This door closes the tail of a small drone's battery bay. It must need a screwdriver to open. Floor z = 0, tail toward +y, millimetres.

- Opening: from y = 26.8 back, from a sill at z = 7.9 up to the upper shell's rim at 25.25. The tail is about 23 wide and ends near y = 31; the door continues its skin.
- Upper rim: inner face at about y = 29.6 where x = ±6.5.
- Sill: two slots at x = ±6.5, 1.4 wide, y = 26.6 to 28.2.
- Screw: M1.6 from below at x = 0, y = 27.9, thread from z = 8.0 to 10.5; it stays in the sill.
- Cell: 16 g, rear face y = 25.5, pressed back by a foam pad ahead of it; must not slide back.
- Opened for every battery change; falls of 1 m.
- Yearly need: 50,000.

One screw at the bottom cannot hold the top edge, so the door hooks in there. Two tongues, 1.3 mm deep, reach behind the upper rim to z = 26.7. The door then swings shut about them, and two toes, 0.4 mm high, click into the sill's slots. Its underside is relieved at 25° ahead of the toes to pass over the sill.

ABS suits the small snap, and the door is injection moulded upright without slides. A lip inside each flank keeps the sides in line. Two ribs back the cell and run on up to the tongues.

Frequent opening would wear a thread in plastic. The boss therefore takes a brass insert, 2.6 mm across and 3 mm long, pressed in from above onto a shoulder at z = 8.5. The screw pulls it against that shoulder, with 10.5 − 8.5 = 2.0 mm of thread engaged. The boss stands 1 mm above the insert. Its hole is 2.5 mm wide, 0.1 mm less than the insert, so that the insert's knurl bites. In a hole of 2.6 mm nothing would grip: the insert could turn with the screw, or be pushed up as the screw starts.

CAD program (CadQuery, mm):

```python
"""Cell door."""

import math
from itertools import accumulate
import cadquery as cq

DRAFT = 0.7
ROTOR_X, ROTOR_Y = 37.5, 32
RING_R = 26
DECK_TOP = 20
DECK_T = 1.1
WALL, EDGE_R = 1.0, 1.1
SEAM, SEAM_GAP = 25.2, 0.1
SCALLOP_R = RING_R + 0.4
WAIST_X = 14.5
WAIST_Y = 6.2
WAIST_R = 3.5
WAIST_LEAN = -1.5
SHOULDER_X, SHOULDER_R = 20.2, 1.6
NOSE_Y, TAIL_Y, NOSE_ROUND, TAIL_ROUND, HULL_X = -32, 31.3, 4, 2.5, 22
CREASE_X = 9
FLOOR, BILGE_X, BILGE = 6.6, 11, 39
KEEL = [(-32.9, 28), (-32.7, 23), (-32.5, 19), (-32.1, 15.8), (-30.7, 12.8), (-27.5, 10.2), (-23, 8.1), (-18, 6.9), (-12, FLOOR),
        (0, FLOOR), (12, FLOOR), (21, FLOOR), (26.5, FLOOR), (29.4, 7.1), (30.6, 9.4), (31, 14), (31.2, 20.5), (31.4, 28)]
CELL_T = 10
CELL_L = 42
CELL_FRONT = -16.5
CELL_SWELL = 1  # free between the pouch and the deck, for it to swell
RIB_T = 1.0
DOOR_Y = 26.8
DOOR_PLAY = 0.2
DOOR_REVEAL = 0.6
DOOR_RIB_X, DOOR_RIB_TOP = 6.5, 13.6
HOOK_FACE, HOOK_DEPTH, HOOK_TOP, HOOK_SHOULDER = 29.35, 1.3, 26.7, 0.7
DOOR_LIP_X, DOOR_LIP_FRONT = 10.2, 25.7
TOE_FACE, TOE_L, TOE_H, TOE_BACK, DOOR_RELIEF = 28.1, 1.4, 0.4, 0.3, 25
DOOR_SCREW_Y = 27.9
DOOR_BOSS_D = 4.4
CAPTIVE_D = 1.6
INSERT_D = 2.6
INSERT_BORE = INSERT_D - 0.1  # the insert's knurl bites it
INSERT_L = 3
INSERT_LOW = 8.5
DECK_LOW = DECK_TOP - DECK_T
CELL_TOP = DECK_LOW - CELL_SWELL
CELL_LOW = CELL_TOP - CELL_T
CELL_BACK = CELL_FRONT + CELL_L
DOOR_TOP = SEAM - DOOR_REVEAL
DOOR_BOSS_TOP = INSERT_LOW + INSERT_L + WALL  # the boss stands over its insert, between it and the cell


def tan(angle):
    return math.tan(math.radians(angle))


def rib(x, y, width, length, root, tip):
    """A rib or notch from level root to level tip, width by length at the tip."""
    grow = 2 * abs(tip - root) * tan(DRAFT)
    return (
        cq.Workplane("XY", origin=(x, y, root))
        .rect(width + grow, length + grow)
        .workplane(offset=tip - root)
        .rect(width, length)
        .loft(ruled=True)
    )


def knee(x, at, blend):
    """Nothing inside |x| = at, rising one to one outside it; blend rounds the corner."""
    return (math.hypot(abs(x) - at, blend) + abs(x) - at - math.hypot(at, blend) + at) / 2


def keel_rise(x):
    return tan(BILGE) * (knee(x, BILGE_X, 0.6) - knee(x, WAIST_X, 1.5) / 2)


def corner_setback(x, at_side):
    return 2 * at_side * math.tanh(0.55 * (abs(x) / (ROTOR_X - SCALLOP_R)) ** 3)


def hull(centre_line, sag, inset):
    """The centre line lofted across the body, shortened at nose and tail and flattened by sag."""
    def shift(curve, x):
        return curve(x) + inset * math.hypot(1, curve(x + 0.5) - curve(x - 0.5))

    base = centre_line[0][1]
    height = max(abs(z - base) for _, z in centre_line)
    along = [0, *accumulate(map(math.dist, centre_line, centre_line[1:]))]
    sections = []
    for x in range(-HULL_X, HULL_X + 1):
        nose = 1 + shift(lambda u: corner_setback(u, NOSE_ROUND), x) / NOSE_Y
        tail = 1 - shift(lambda u: corner_setback(u, TAIL_ROUND), x) / TAIL_Y
        high = 1 - shift(sag, x) / height
        points = [cq.Vector(x, y * (nose if y < 0 else tail), base + (z - base) * high) for y, z in centre_line]
        sections.append(cq.Wire.assembleEdges([
            cq.Edge.makeSpline(points, parameters=along),
            cq.Edge.makeLine(points[-1], points[0]),
        ]))
    return cq.Solid.makeLoft(sections)


def plan(z, inset, waist_lean):
    """The flanks at level z: a scallop round each ring, a shoulder beside it, and the waist."""
    scallop, waist = (inset + (z - SEAM) * tan(lean) for lean in (math.copysign(DRAFT, waist_lean), waist_lean))
    run = SHOULDER_X - WAIST_X
    rise = ROTOR_Y - math.sqrt(SCALLOP_R ** 2 - (ROTOR_X - SHOULDER_X) ** 2) - WAIST_Y
    x, y = WAIST_X - waist, WAIST_Y + waist * math.tan(math.atan2(run, rise) / 2)
    hollow = [(x, -y), (x + 3 * run, -y - 3 * rise), (x + 3 * run, y + 3 * rise), (x, y), (x, -y)]
    outline = (
        cq.Sketch()
        .rect(2 * SHOULDER_X + 14, 2 * ROTOR_Y + 8)
        .polygon(hollow, mode="s")
        .polygon(hollow, angle=180, mode="s")
        .rarray(2 * ROTOR_X, 2 * ROTOR_Y, 2, 2)
        .circle(SCALLOP_R + scallop, mode="s")
        .reset()
        .clean()
        .vertices(">X or <X")
        .fillet(SHOULDER_R - inset)
        .reset()
        .vertices(cq.selectors.BoxSelector((-HULL_X, -y - 0.01, -1), (HULL_X, y + 0.01, 1)))
        .fillet(WAIST_R + inset)
        .reset()
    )
    return outline.moved(cq.Location(cq.Vector(0, 0, z)))


def belly_skin(inset=0.0):
    body = (
        cq.Workplane("XY")
        .placeSketch(*[plan(z, inset, WAIST_LEAN) for z in (FLOOR - 2, SEAM + 1.8)])
        .loft(ruled=True)
        .intersect(hull(KEEL, keel_rise, inset))
    )
    if not inset:
        body = (
            body.faces("%BSPLINE")
            .filter(lambda face: face.BoundingBox().ylen > TAIL_Y)
            .edges()
            .filter(lambda edge: edge.BoundingBox().zlen > 1 and abs(edge.Center().x) > CREASE_X + 1)
            .fillet(EDGE_R)
        )
    return body


def door_opening(play=0.0):
    """The tail above the floor, from flank to flank."""
    return rib(0, DOOR_Y + play + 4, 2 * WAIST_X, 8, SEAM + 1, CELL_LOW)


def door_relief():
    """Ahead of the toes the door's underside rises, to swing over the sill."""
    y = TOE_FACE - TOE_L - 0.1
    return (
        cq.Workplane("YZ")
        .polyline([(y, CELL_LOW), (y - 4, CELL_LOW + 4 * tan(DOOR_RELIEF)), (y - 4, CELL_LOW - 1), (y, CELL_LOW - 1)])
        .close()
        .extrude(WAIST_X, both=True)
    )


def make_cell_door():
    """The tail of the belly's skin."""
    reach = TAIL_Y - DOOR_LIP_FRONT
    boss_h = DOOR_BOSS_TOP - CELL_LOW
    boss = (
        cq.Workplane("XY", origin=(0, DOOR_SCREW_Y, CELL_LOW))
        .circle(DOOR_BOSS_D / 2 + boss_h * tan(DRAFT))
        .extrude(boss_h, taper=DRAFT)
    )
    fittings = (
        rib(0, DOOR_Y, 2 * DOOR_LIP_X, reach, SEAM, CELL_LOW)  # a lip inside each flank
        .union(door_opening(DOOR_PLAY))
        .cut(rib(0, DOOR_Y, 2 * (DOOR_LIP_X - RIB_T), 3 * reach, SEAM + 1, CELL_LOW))
        .intersect(rib(0, TAIL_Y, 2 * SHOULDER_X, 2 * reach, CELL_LOW, DOOR_RIB_TOP))
        .union(boss)
        .union(rib(0, DOOR_SCREW_Y + 3, DOOR_BOSS_D - 1, 4, CELL_LOW, DOOR_BOSS_TOP))
    )
    for side in (1, -1):  # two ribs push the cell against its pad, and run on up to the tongues
        fittings = (
            fittings
            .union(rib(side * DOOR_RIB_X, CELL_BACK + 3.08, RIB_T, 6, CELL_LOW, DOOR_RIB_TOP))
            .union(rib(side * DOOR_RIB_X, HOOK_FACE - HOOK_DEPTH + 2, RIB_T + 0.1, 4.1, CELL_LOW, DOOR_TOP))
        )
    fittings = fittings.intersect(belly_skin(WALL / 2))

    door = (
        belly_skin()
        .intersect(door_opening(DOOR_PLAY))
        .cut(belly_skin(WALL))
        .intersect(cq.Workplane("XY").box(80, 80, DOOR_TOP, centered=(True, True, False)))
        .union(fittings)
    )
    shoulder_h = DOOR_REVEAL - SEAM_GAP / 2
    for side in (1, -1):
        door = door.union(rib(side * DOOR_RIB_X, HOOK_FACE - HOOK_DEPTH / 2, RIB_T, HOOK_DEPTH, DOOR_TOP, HOOK_TOP))
        flank = cq.Workplane("YZ", origin=(side * DOOR_RIB_X, 0, 0))
        # the tongue's shoulder lies just under the upper shell's rim
        shoulder = (
            flank.center(HOOK_FACE, DOOR_TOP + shoulder_h / 2)
            .rect(2 * HOOK_SHOULDER, shoulder_h)
            .extrude(RIB_T / 2 - 0.05, both=True)
        )
        toe = (
            cq.Workplane("YZ", origin=(side * DOOR_RIB_X, TOE_FACE, CELL_LOW))
            .polyline([(-TOE_L, 0), (-TOE_BACK - 0.2, -TOE_H), (-TOE_BACK, -TOE_H), (0, 0)])
            .close()
            .extrude(RIB_T / 2 - 0.05, both=True)
        )
        door = door.union(shoulder).union(toe)
    return (
        door.cut(door_relief())
        .copyWorkplane(cq.Workplane("XY", origin=(0, DOOR_SCREW_Y, DOOR_BOSS_TOP)))
        .cboreHole(CAPTIVE_D + 0.2, INSERT_BORE, DOOR_BOSS_TOP - INSERT_LOW)
    )


result = make_cell_door()
```
